- One of two bars that carry a small petrol generator set on rubber mounts inside a drone.
- Datum: the middle of the bar, on its upper face, where the engine's foot rests.
- Engine: two M5 threads, 9 mm deep, 17 mm either side of the datum along the bar.
- Rubber mounts: 15 mm in diameter, 50 mm either side, under the bar. Each has an M4 stud 10 mm long, which takes a lock nut 5 mm high.
- The frame plate is 15 mm below the bar's underside. The engine shakes on its mounts, so bolts need room there.
- Load: 4.1 kg on four mounts at 3 g, so 30 N each.
- Crankcase at 90 °C, oil and petrol.
- Quantity: 80 a year.

The stud length fixes the thickness more than strength does. A 10 mm stud less a 5 mm nut leaves 5 mm, so I take 4.76 mm plate. It is 6061-T6, laser-cut flat and tumbled, with no bends.

Each mount pushes 33 mm outside the engine bolt: 30 N × 33 mm is 1.0 N·m. At the 5.5 mm bolt hole the 18 mm wide bar has 47 mm³ left, which gives 21 MPa.

The bar is 118 mm long with 6 mm corners, and covers the 15 mm mounts. M5 x 12 bolts from below reach 7 mm into the engine. Their 5 mm heads leave 10 mm above the frame plate.

CAD program (CadQuery, mm):

```python
"""Engine rail, along y. The origin is the middle of the lower face, 4.76 mm below the brief's datum."""

import cadquery as cq

CLEAR = {3: 3.4, 4: 4.5, 5: 5.5}  # ISO 273 clearance holes
BUFFER_Y = 50
ENGINE_RAIL, ENGINE_BOLT_Y = (18, 118, 4.76), 17

rail = cq.Workplane("XY").box(*ENGINE_RAIL, centered=(True, True, False)).edges("|Z").fillet(6)
for d, y in ((CLEAR[4], BUFFER_Y), (CLEAR[5], ENGINE_BOLT_Y)):
    holes = cq.Workplane("XY").pushPoints([(0, y), (0, -y)]).circle(d / 2).extrude(ENGINE_RAIL[2])
    rail = rail.cut(holes)

result = rail
```
